Staff push and steer a 200 kg hospital cart by this part, with up to 500 N at any point when a wheel meets a door sill. Two round supports, 16 mm in diameter, stand out of the cart's rear at x = ±108 mm and z = 962.5; they end at y = 278, and M8 screws pass along their axes into the frame. The deck behind is at y = 229, and a gloved hand has to fit between. The side panels' inner faces are at x = ±173 at y = 224 and z = 969, and close in by 2.5° toward the rear and by 3° upward. The deck reaches to 2 mm from them, but its rear corners are rounded to a radius of 45 mm, and there the ends should tuck in beside it, so that no sleeve catches. It is wiped with disinfectant daily, and 100 are built a year.

One flat bar, bent at both ends toward the deck, gives a grip without open ends. It is 16 x 40 mm with 4 mm corners, and 340 mm wide over the bends, about 2 mm inside each panel where the bends begin, and 1.4 mm near the top edge. About 49 mm is left behind it for a hand.

The worst push is at an end, 62 mm outside a support: 500 × 62 = 31 N m. At the countersunk hole some 22 mm of the height is whole, so the stress is 31,000 / 943 = 33 MPa, low for 6063-T6.

The bends have a radius of 42 mm to the bar's middle, which stretches the outside by 8 / 42 = 19%. Aged bar would crack at that, so it is bent soft, and aged afterwards. The two holes are countersunk for M8, which leaves the gripped face flush. Paint finishes it.

CAD program (build123d, mm):

```python
"""Rail."""

import math
from collections import namedtuple
from build123d import *

PITCH = {2: 0.4, 2.5: 0.45, 3: 0.5, 4: 0.7, 5: 0.8, 6: 1, 8: 1.25, 10: 1.5, 12: 1.75, 16: 1}
CORE = {2: 1.6, 2.5: 2.05, 3: 2.5, 4: 3.3, 5: 4.2, 6: 5, 8: 6.8, 10: 8.5, 12: 10.2, 16: 15}
CLEAR = {2: 2.4, 2.5: 2.9, 3: 3.4, 4: 4.5, 5: 5.5, 6: 6.6, 8: 9, 10: 11, 12: 13.5}
SUNK_HEAD = 2.24  # ISO 10642: head over thread
BACK_Y = 222
RAIL_Y, RAIL_Z, RAIL_X, RAIL_R, RAIL_END_Y, RAIL_SECTION = 286, 969, 162, 42, 224, (16, 40, 4)
RAIL_POST_X, RAIL_POST_Z = 108, 962.5


def outline(points):
    """A closed face in the XY plane. A third number at a point chamfers that corner, or rounds it if negative."""
    corners = []
    for before, point, after in zip([points[-1], *points], points, [*points[1:], points[0]]):
        here, size = Vector(*point[:2]), point[2] if len(point) > 2 else 0
        back, on = (Vector(*before[:2]) - here).normalized(), (Vector(*after[:2]) - here).normalized()
        half = math.radians(back.get_angle(on)) / 2
        leg = size if size >= 0 else -size / math.tan(half)
        crest = here + (back + on).normalized() * (-size / math.sin(half) + size) if size < 0 else None
        corners.append((here + back * leg, crest, here + on * leg))
    edges = []
    for (start, crest, end), following in zip(corners, [*corners[1:], corners[0]]):
        if (end - start).length > 1e-6:
            edges.append(Edge.make_line(start, end) if crest is None else Edge.make_three_point_arc(start, crest, end))
        if (following[0] - end).length > 1e-6:
            edges.append(Edge.make_line(end, following[0]))
    face = Face(Wire(edges))
    return face if face.normal_at().Z > 0 else -face


Holes = namedtuple("Holes", "name kind d depth places blind above", defaults=(False, 0))


def drill(table):
    """Cuts sets of holes; 'above' is how far curved or slanting metal stands over the mouth."""
    for row in table:
        r = (CLEAR[row.d] if row.kind == "sink" else row.d) / 2
        profile = [(0, row.above), (r, row.above), (r, -row.depth), (0, -row.depth)]
        if row.kind == "sink":
            rim = SUNK_HEAD * row.d / 2
            profile[1:2] = [(rim, 0), (r, r - rim)]
        if row.kind in ("tap", "ream") and row.blind:
            core, more = (CORE[row.d] / 2, 3 * PITCH[row.d]) if row.kind == "tap" else (r - 0.1, 1)
            profile[3:] = [(core, -row.depth), (core, -row.depth - more), (0, -row.depth - more)]
        tool = Solid.revolve(Plane.XZ * outline(profile), 360, Axis.Z)
        add([place * tool for place in row.places], mode=Mode.SUBTRACT)


RAIL_POSTS = [Plane((x, BACK_Y, RAIL_POST_Z), (1, 0, 0), (0, 1, 0)).location for x in (-RAIL_POST_X, RAIL_POST_X)]
RAIL_HOLES = [Holes("screws", "sink", 8, RAIL_SECTION[0], [p * Pos(0, 0, RAIL_Y + RAIL_SECTION[0] / 2 - BACK_Y) for p in RAIL_POSTS])]

with BuildPart() as rail:
    with BuildLine(Plane.XY.offset(RAIL_Z)):
        FilletPolyline((-RAIL_X, RAIL_END_Y), (-RAIL_X, RAIL_Y), (RAIL_X, RAIL_Y), (RAIL_X, RAIL_END_Y), radius=RAIL_R)
    with BuildSketch(Plane((-RAIL_X, RAIL_END_Y, RAIL_Z), (1, 0, 0), (0, 1, 0))):
        RectangleRounded(*RAIL_SECTION)
    sweep()
    drill(RAIL_HOLES)

result = rail.part
```
